- A conducting plate under the satellite antenna of a robotic mower. It shields the antenna from the electronics below and carries it.
- Datum: the plate's centre.
- Antenna: 40 x 40 mm, 55 g, glued on top in the middle; its thin lead goes down through the plate.
- Room: a plastic tower, 100 x 112 mm inside, with rounded corners.
- Four plastic posts, about 7 mm thick, pass through at 38 mm across and 44 mm along from the centre. They hold a circuit board 10 mm below.
- Two bosses for 2.9 mm screws come down from above, 45 mm along from the centre on both sides.
- Closed housing, but condensation can form.
- 8,000 a year.

The antenna wants as much metal round it as the tower allows, so the plate is 96 x 108 mm with 8 mm corners. That leaves about 2 mm to the walls and reaches at least 28 mm past the antenna on every side.

It carries only 55 g, so 1 mm sheet is stiff enough. Galvanised steel conducts, and its zinc copes with condensation without a later coating. The plate is flat, with no bends, so one stroke of a compound die cuts the outline and all the holes.

A 6 mm hole in the centre passes the antenna's lead. Four holes of 8.5 mm clear the board's posts, so the plate doesn't bear on them. Two holes of 3.3 mm take the screws that hold it up against its bosses. They lie on the long centre line, outside the antenna, where a driver reaches them from below before the board goes in.

The part in OpenSCAD (millimetres):

```openscad
// Ground plane.

$fn = 96;

NAV_PITCH = [76, 88];
GROUND_PLANE = [96, 108, 1];
GROUND_CORNER = 8;
GROUND_PITCH = 90;
GROUND_HOLES = [6, 8.5];  // feed, clear
TAPPING_CLEAR = 3.3;      // 2.9 screw

NAV_HOLES = [for (y = [1, -1], x = [1, -1]) [x * NAV_PITCH[0] / 2, y * NAV_PITCH[1] / 2]];
GROUND_SCREWS = [for (side = [1, -1]) [0, side * GROUND_PITCH / 2]];

module ground_holes() {
    circle(d = GROUND_HOLES[0]);
    for (p = NAV_HOLES)
        translate(p) circle(d = GROUND_HOLES[1]);
    for (p = GROUND_SCREWS)
        translate(p) circle(d = TAPPING_CLEAR);
}

linear_extrude(GROUND_PLANE[2])
    difference() {
        offset(r = GROUND_CORNER)
            square([GROUND_PLANE[0] - 2 * GROUND_CORNER, GROUND_PLANE[1] - 2 * GROUND_CORNER], center = true);
        ground_holes();
    }
```
